This block carries the rear axle of a robot's track on the outside of the hull wall. Take the wall's outer face as zero and measure outward.

Two sealed bearings 25 × 52 × 15 sit at 2 to 17 and 40 to 55, as the shaft's shoulders fix them. The wheel's hub turns from 55 on, and its rim, 190 inside, surrounds the block. The wall has four M6 threads, 52 apart fore and aft and 68 in height, centred on the axle. To tension the belt, the axle must shift 10 mm, drawn rearward by an M6 screw whose axis is 7.5 from the wall.

The belt's middle is at 71, where a landing puts an estimated 4.5 kN; a chain pulls 1 kN at −28. Mud and water reach it. Two a year.

The load hangs outside both bearings, so the outer one takes 4.5 × 61.5/38 = 7.3 kN. It gets the firm seat: 51.975, pressed in flush with the end. The inner one slides in a plain 52 bore with 0.5 behind it, so the two never fight over the shaft's length. Between them the bore narrows to 46, which leaves 3 mm shoulders.

It is a turned piece in 6061: a body of 62, 5 mm thick round the bearings, on a flange of 104. The wheel's rim clears that easily.

The flange is 15 thick because the jack screw threads into its edge, and M6 then has 4.5 mm of metal on either side. That thread goes 19 deep.

Four slots, 6.6 wide with 10 of travel, let the block slide on the wall. The screws only clamp, and the jack screw holds the belt's tension.

The model, in build123d:

```python
"""Rear housing."""

from functools import cache
from build123d import *

CLEAR = {3: 3.4, 4: 4.5, 5: 5.5, 6: 6.6, 8: 9}  # clearance holes
B6205 = (25, 52, 15)
BEARING_FIT = 0.025
PLATE = 10
HULL_IN = 115
HULL_OUT = HULL_IN + PLATE
BAR_T = 15
FLOAT = 0.5
JACK_TAP = 19
HOUSING_L = 55
HOUSING_D = 62
HOUSING_FLANGE = 104
HOUSING_SCREWS = (52, 68)
HOUSING_TRAVEL = 10
REAR_BEARINGS_X = (HULL_OUT + 2, HULL_OUT + HOUSING_L - B6205[2])
SIDES = (1, -1)
DOWN = (Align.CENTER, Align.CENTER, Align.MAX)
CUT = Mode.SUBTRACT


def corners(w, h, at=(0, 0)):
    return [(at[0] + i * w / 2, at[1] + j * h / 2) for i in SIDES for j in SIDES]


def facing(point, way):
    return Plane(origin=point, z_dir=way).location


def drill(places, d, depth):
    with Locations(*places):
        Cylinder(d / 2, depth, align=DOWN, mode=CUT)


def section(outside, inside=(), start=0, edge=0.5):
    """Half the section of a turned piece from its steps (diameter, where it ends), outer corners chamfered."""
    def steps(rows):
        ends = [start, *(z for _, z in rows)]
        return [Vector(d / 2, 0, z) for k, (d, _) in enumerate(rows) for z in ends[k:k + 2]]
    sharp, points = steps(outside) + steps(inside or [(0, outside[-1][1])])[::-1], []
    for before, here, after in zip(sharp[-1:] + sharp, sharp, sharp[1:] + sharp[:1]):
        a, b = before - here, after - here
        size = min(edge, 0.4 * a.length, 0.4 * b.length)
        points += [here + a.normalized() * size, here + b.normalized() * size] if here.X and a.cross(b).Y > 0 and size > 0.25 else [here]
    return Face(Wire.make_polygon(points))


@cache
def make_rear_housing():
    """The outer bearing is pressed in; the inner one floats."""
    seat, width = B6205[1] - BEARING_FIT, B6205[2]
    inner, outer = (x - HULL_OUT for x in REAR_BEARINGS_X)
    with BuildPart() as housing:
        revolve(section([(HOUSING_FLANGE, BAR_T), (HOUSING_D, HOUSING_L)], [(B6205[1], inner + width + FLOAT), (46, outer), (seat, HOUSING_L)]), Axis.Z)
        with BuildSketch():
            with Locations(*corners(*HOUSING_SCREWS)):
                SlotCenterToCenter(HOUSING_TRAVEL, CLEAR[6])
        extrude(amount=BAR_T, mode=CUT)
        drill([facing((HOUSING_FLANGE / 2, 0, BAR_T / 2), (1, 0, 0))], 6, JACK_TAP)
    return housing.part


result = make_rear_housing()
```
